Each of a spraying drone's four legs, a 25 x 1.2 mm aluminium tube, is held under a frame rail by one of these sockets, and must come out with hand tools when bent. The leg's axis leans outward by 9 degrees and meets the rail's flat underside 5.7 mm inside its outer edge; from that point the rail's two M5 threads lie 13.3 mm inboard and 23 mm to either side, and along the axis the tube ends 13.7 mm below the rail and stays straight to 75 mm. A hard landing pushes up with as much as 765 N, washing water must be kept out of the tube's open top, the rear pair also carry a 3 mm guard plate on a flat side, and 1200 are needed a year.

A split clamp lets go of a bent leg when two screws are loosened, and leaves the tube undrilled. I mill the socket from 6061, with a 6 mm flange for the rail's screws and a body that leans 9 degrees.

The bore is 25.1 mm and runs 60 mm up the tube, ending 74 mm below the rail, just short of the bend. The wall round it goes down to about 2.5 mm, thin enough to close when pinched. On the inboard side stand two ears, 14 mm wide together, parted by a 2 mm saw cut. Two M5 screws 18 mm apart draw them together, and their flat sides also take the guard plate.

The bore is blind. Its end takes the landing load on the tube's rim, and the roof above keeps water out. A 21 mm relief in the middle leaves a ring-shaped seat for that rim.

CAD program (CadQuery, mm):

```python
"""Leg socket."""

import math
import cadquery as cq

CLEAR = {3: 3.4, 4: 4.5, 5: 5.5, 6: 6.6, 8: 9}
LEAD_IN = 0.7


def cos(degrees):
    return math.cos(math.radians(degrees))


def tan(degrees):
    return math.tan(math.radians(degrees))


ARM_Z = 570
RAIL_H = 70
RAIL_BOTTOM = ARM_Z - RAIL_H / 2
FLANGE_BOLT_X = 138
GEAR_X = 236
GEAR_LEAN = 9
GEAR_D = 25
LEG_TOP = [(250, 528), (250, 456)]
LEG_SOCKET_L, LEG_SOCKET_R, LEG_FLANGE, LEG_BOLT_Y, PINCH_X, PINCH_Z, PINCH_HALF = 74, 15, 6, 23, -23, (-64, -46), 7
SLIT_W, SLIT_SAW, SLIT_END = 2, 63, (-39, -45)

LEG_SEAT, LEG_BORE = RAIL_BOTTOM / cos(GEAR_LEAN) - LEG_TOP[0][1], GEAR_D + 0.1
RELIEF_D, RELIEF_DEPTH = 21, 5
flange_hole_x = FLANGE_BOLT_X - (GEAR_X - RAIL_BOTTOM * tan(GEAR_LEAN))

r, back, half = LEG_SOCKET_R, PINCH_X - 7, LEG_BOLT_Y + 6

# The leg's own frame: z along the leg, and the section through its axis
lean_x = (1, 0, tan(GEAR_LEAN))
leaning = cq.Plane(origin=(0, 0, 0), xDir=lean_x, normal=(-tan(GEAR_LEAN), 0, 1))
across = cq.Plane(origin=(0, 0, 0), xDir=lean_x, normal=(0, -1, 0))

# Socket, round on the outer side, with the pinch lug
socket = (
    cq.Workplane(leaning)
    .workplane(offset=-LEG_SOCKET_L)
    .moveTo(back, -PINCH_HALF)
    .lineTo(-r, -PINCH_HALF)
    .lineTo(-r, -r)
    .lineTo(0, -r)
    .threePointArc((r, 0), (0, r))
    .lineTo(-r, r)
    .lineTo(-r, PINCH_HALF)
    .lineTo(back, PINCH_HALF)
    .close()
    .extrude(LEG_SOCKET_L + 10)
)

# Square head above the leg's seat
head = cq.Workplane(leaning).workplane(offset=-LEG_SEAT).rect(2 * r, 2 * r).extrude(LEG_SEAT + 10)

# Thick root under the flange, with a 7 mm inside radius
root = (
    cq.Workplane(across)
    .moveTo(back, 10)
    .lineTo(back, -12)
    .lineTo(-r - 7, -12)
    .tangentArcPoint((7, -7))
    .lineTo(-r, -30)
    .lineTo(0, -30)
    .lineTo(0, 10)
    .close()
    .extrude(r, both=True)
)

# Flange, level with the rail but with leaning ends
flange = (
    cq.Workplane(leaning)
    .center((back + r) / 2, 0)
    .box(r - back, 2 * half, 40)
    .intersect(cq.Workplane("XY").rect(200, 200).extrude(-LEG_FLANGE))
)

above = cq.Workplane("XY").rect(200, 200).extrude(50)
body = socket.union(head).union(root).cut(above).union(flange)

# Leg bore and relief; the socket's roof keeps water out of the leg
bore = (
    cq.Workplane(across)
    .polyline([
        (0, -LEG_SOCKET_L),
        (LEG_BORE / 2 + LEAD_IN, -LEG_SOCKET_L),
        (LEG_BORE / 2, LEAD_IN - LEG_SOCKET_L),
        (LEG_BORE / 2, -LEG_SEAT),
        (RELIEF_D / 2, -LEG_SEAT),
        (RELIEF_D / 2, RELIEF_DEPTH - LEG_SEAT),
        (0, RELIEF_DEPTH + 0.3 * RELIEF_D - LEG_SEAT),
    ])
    .close()
    .revolve(360, (0, 0, 0), (0, 1, 0))
)

# Saw slit
slit = (
    cq.Workplane(across)
    .center(SLIT_END[0], SLIT_END[1] - 30)
    .slot2D(60 + SLIT_SAW, SLIT_SAW, 90)
    .extrude(SLIT_W / 2, both=True)
)

pinch_holes = (
    cq.Workplane(across)
    .pushPoints([(PINCH_X, z) for z in PINCH_Z])
    .circle(CLEAR[5] / 2)
    .extrude(PINCH_HALF, both=True)
)

flange_holes = (
    cq.Workplane("XY")
    .pushPoints([(flange_hole_x, LEG_BOLT_Y), (flange_hole_x, -LEG_BOLT_Y)])
    .circle(CLEAR[5] / 2)
    .extrude(-LEG_FLANGE)
)

result = body.cut(bore).cut(slit).cut(pinch_holes).cut(flange_holes)
```
